A screw ram lifts a robot's arm and swings on two trunnions. One stand at each side holds them over the hull's floor. Datum: trunnion axis, x forward, z up.

- Floor at z −44; M4 screws come up through it at x −24 and 40.
- Trunnion 6 mm, in a flanged plastic bush 8 mm outside, with a 7 mm barrel.
- Load: 360 N per stand along the ram, which leans from 6 degrees forward to 19 degrees back.
- A lead of up to 4 mm passes from the swinging motor out through the stand, below the trunnion.
- A limit switch on the inner face of one stand: M2 screws at (50.8, −31) and (60.3, −32).
- A sheet guard on the outer face: M3 screws at (40, −16) and (62, −39).
- 240 a year.

I cut the stand from 8 mm 6061 plate by laser. That thickness seats the bush's whole barrel and leaves 2 mm on each side of the M4 threads in the foot's edge. No bent or welded foot is needed.

The foot runs from x −34 to 68. At the rearward lean the ram pushes sideways with 360 × sin 19° = 117 N, 44 mm above the floor. That makes 5.2 N m, or 81 N on screws 64 mm apart.

A window of 44 × 24 mm lets the lead out near the swing axis, where it moves least. It leaves 10 mm of metal under the bush and 6 mm along the foot, and lies between the two foot threads, which are 12 mm deep. The laser leaves its rims sharp, and the lead would rub on them at every lift, so both are then rounded to 1 mm with a corner-rounding cutter. At the plate's faces that leaves 9 mm under the bush and 5 mm along the foot.

The long front of the foot carries switch and guard. Both stands get the same holes, so one drawing serves left and right. The bush seat is reamed after cutting.

The model, in FreeCAD:

```python
"""Ram stand, drawn lying flat: x is forward, y is the brief's z, and the thickness runs along z."""

import math
import FreeCAD as App
import Part
from FreeCAD import Vector

PITCH = {2: 0.4, 3: 0.5, 4: 0.7, 5: 0.8, 6: 1}  # metric coarse threads
FLOOR_Z = 26
PAN_T = 2
BED_T = 4
PIVOT_X = 27
PIVOT_Z = 164
ARM_RANGE = (0, 60)
RAM_PIN = (88, 38)
RAM_X = 102
RAM_Z = 76
BASE_T = 10
STAND_T = 8
STAND_BUSH = (6, 8, 8, 12)
STAND_SCREWS = (-24, 40)
STAND_FOOT = FLOOR_Z + PAN_T + BED_T - RAM_Z
STAND_OUTLINE = [(-34, STAND_FOOT), (68, STAND_FOOT), (68, -25), (46, -9), (14, -3), (7, 10), (-7, 10), (-14, -5), (-34, -12)]
STAND_WINDOW = ((8, -26), (44, 24))  # the leads that ride on the ram leave through it, where they move least
STAND_WINDOW_EDGE = 1  # radius of the window's rims, so that they don't chafe the leads
LEVER_Z = (-BASE_T / 2, -14)
SWITCH_PITCH = 9.5
SWITCH_PLUNGER = (-2.5, 10.4)
SWITCH_PRESS = 0.8
LOWER_STRIKE = (56, LEVER_Z[1] - 2)
HOOD_SCREWS = [(40, -16), (62, -39)]
STAND_THREAD = 12


def drill(d, depth, origin, direction):
    return Part.makeCylinder(d / 2, depth, origin, direction)


def tap_drill_depth(m, depth):
    return depth + 3 * PITCH[m]


def tap(m, depth, origin, direction):
    """A blind thread, with the tap drill running on past it."""
    thread = drill(m, depth, origin, direction)
    return thread.fuse(drill(m - PITCH[m], tap_drill_depth(m, depth), origin, direction)).removeSplitter()


def ram_pose(chord):
    """Length from trunnion to pin, and lean forward in degrees, with the arm's chord at that angle."""
    arm = App.Rotation(Vector(0, 1, 0), -chord)
    pin = Vector(PIVOT_X - RAM_X, 0, PIVOT_Z - RAM_Z) + arm.multVec(Vector(RAM_PIN[0], 0, RAM_PIN[1]))
    return pin.Length, math.degrees(math.atan2(pin.x, pin.z))


def slot(center, size, height):
    """A slot along x, from z = 0 up."""
    x, y = center
    r = size[1] / 2
    h = size[0] / 2 - r
    a, b = Vector(x - h, y - r, 0), Vector(x + h, y - r, 0)
    c, d = Vector(x + h, y + r, 0), Vector(x - h, y + r, 0)
    wire = Part.Wire([
        Part.LineSegment(a, b).toShape(),
        Part.Arc(b, Vector(x + h + r, y, 0), c).toShape(),
        Part.LineSegment(c, d).toShape(),
        Part.Arc(d, Vector(x - h - r, y, 0), a).toShape(),
    ])
    return Part.Face(wire).extrude(Vector(0, 0, height))


turn = App.Rotation(Vector(0, 0, 1), -ram_pose(ARM_RANGE[0])[1])
SWITCH = Vector(LOWER_STRIKE[0] - SWITCH_PLUNGER[0], LOWER_STRIKE[1] + SWITCH_PRESS - SWITCH_PLUNGER[1], 0)
SWITCH_HOLES = [tuple(turn.multVec(SWITCH + Vector(s * SWITCH_PITCH / 2, 0, 0)))[:2] for s in (-1, 1)]

points = [Vector(x, y, 0) for x, y in STAND_OUTLINE]
stand = Part.Face(Part.makePolygon(points + points[:1])).extrude(Vector(0, 0, STAND_T))
corners = [e for e in stand.Edges if e.BoundBox.ZLength > STAND_T / 2]
stand = stand.makeFillet(3, corners)

stand = stand.cut(slot(*STAND_WINDOW, STAND_T))
(window_x, window_y), (window_l, window_w) = STAND_WINDOW
rims = [e for e in stand.Edges
        if abs(e.CenterOfMass.x - window_x) < window_l / 2 + 0.01
        and abs(e.CenterOfMass.y - window_y) < window_w / 2 + 0.01
        and abs(e.CenterOfMass.z - STAND_T / 2) > STAND_T / 2 - 0.01]
stand = stand.makeFillet(STAND_WINDOW_EDGE, rims)

for m, places in ((STAND_BUSH[1], [(0, 0)]), (2, SWITCH_HOLES), (3, HOOD_SCREWS)):
    for x, y in places:
        stand = stand.cut(drill(m, STAND_T + 2, Vector(x, y, -1), Vector(0, 0, 1)))
for x in STAND_SCREWS:
    stand = stand.cut(tap(4, STAND_THREAD, Vector(x, STAND_FOOT, STAND_T / 2), Vector(0, 1, 0)))

result = stand
Part.show(result)
```
